This board stands between the two foot spaces of a seated foot massager and holds the whole frame in line during assembly. Yearly need: 30,000.

Measure from the middle of its underside. Thirteen straight 5 mm wires, seven of them roller axles, cross it at right angles. They lie every 2.75 degrees on an arc of 350 mm radius, crown 65 mm up, symmetric about the middle. They run on 11.5 mm deep into sockets 110 mm beyond each face, which accept a tip up to 1.5 mm off line. At 88 mm either side of the middle and 15 mm up, dowels meet the board from both faces, each with a tenon 9.9 mm across and 7.5 mm long. Rollers of 21 mm diameter run on the axles and must stand above the top edge. Rubber pads, 14 mm across, sit underneath at 101 mm either side.

With both heels centred on one row, a single axle presses down with about 375 N. Bare, damp feet will touch the board. Weight matters.

Two 7.5 mm tenons meet in one hole, so a 16 mm board gives them 1 mm of glue room between their ends. That thickness also has to aim the wires. I drill 5.1 mm holes right through, with a 7 mm countersink on both faces, which leaves 14.1 mm of straight bore. With 0.1 mm of play, a tip about 130 mm away strays 0.9 mm, inside the 1.5 mm allowed.

The material is planed pine, light and easy to rout, with the grain lengthwise. The holes and the outline come from one face, and the board is turned over once for the other countersinks. It is then sanded and varnished.

Under 375 N the axle bears on 5 x 14.1 mm, which is 5.3 MPa across the grain. That needs a press test.

The top edge arcs from 56 mm at the ends to 73 mm at the crown, so the rollers stand about 2 mm proud. An arch underneath saves weight and leaves end flats for the pads. All outer edges are rounded.

The model, in CadQuery:

```python
"""Middle board, drawn lying flat: X runs along its length, Y is up in use and Z goes through its thickness."""

from math import cos, radians, sin
import cadquery as cq

BOARD_L, BOARD_T = 220, 16
END_H, CROWN_H = 56, 73
ARCH_W, ARCH_H = 152, 32
SHOULDER_R, TOE_R, EDGE_R = 3, 1.5, 1
ROWS, ROW_ANGLE = 7, 5.5
ROW_ARC_R, ROW_CROWN_H = 350, 65
DOWEL_Y, DOWEL_H = 88, 15  # the far dowels mirror the near ones
TENON_HOLE = 10
ROD_HOLE = 5.1
ROD_MOUTH = 7


def on_arc(count):
    """Places on a board's face, one row apart and symmetric about the crown."""
    angles = [radians((i - (count - 1) / 2) * ROW_ANGLE) for i in range(count)]
    return [(ROW_ARC_R * sin(a), ROW_CROWN_H - ROW_ARC_R * (1 - cos(a))) for a in angles]


AXLE_PLACES, ROD_PLACES = on_arc(ROWS), on_arc(ROWS - 1)
DOWEL_PLACES = [(-DOWEL_Y, DOWEL_H), (DOWEL_Y, DOWEL_H)]
FRONT = cq.Plane(origin=(0, 0, BOARD_T / 2), xDir=(1, 0, 0), normal=(0, 0, 1))
BACK = cq.Plane(origin=(0, 0, -BOARD_T / 2), xDir=(-1, 0, 0), normal=(0, 0, -1))


def board_outline():
    end, toe = BOARD_L / 2, ARCH_W / 2
    return (
        cq.Workplane("XY")
        .moveTo(-toe, 0)
        .lineTo(-end, 0)
        .lineTo(-end, END_H)
        .threePointArc((0, CROWN_H), (end, END_H))
        .lineTo(end, 0)
        .lineTo(toe, 0)
        .threePointArc((0, ARCH_H), (-toe, 0))
        .close()
    )


def board_blank():
    return (
        board_outline()
        .extrude(BOARD_T / 2, both=True)
        .edges("|Z").edges(">Y").fillet(SHOULDER_R)
        .edges("|Z").edges("<Y").fillet(TOE_R)
        .faces("|Z").edges().fillet(EDGE_R)
    )


board = board_blank()
for side in (FRONT, BACK):
    board = (
        board.copyWorkplane(cq.Workplane(side))
        .pushPoints(AXLE_PLACES + ROD_PLACES)
        .cskHole(ROD_HOLE, ROD_MOUTH, 90)
    )
board = board.pushPoints(DOWEL_PLACES).hole(TENON_HOLE)

result = board
```
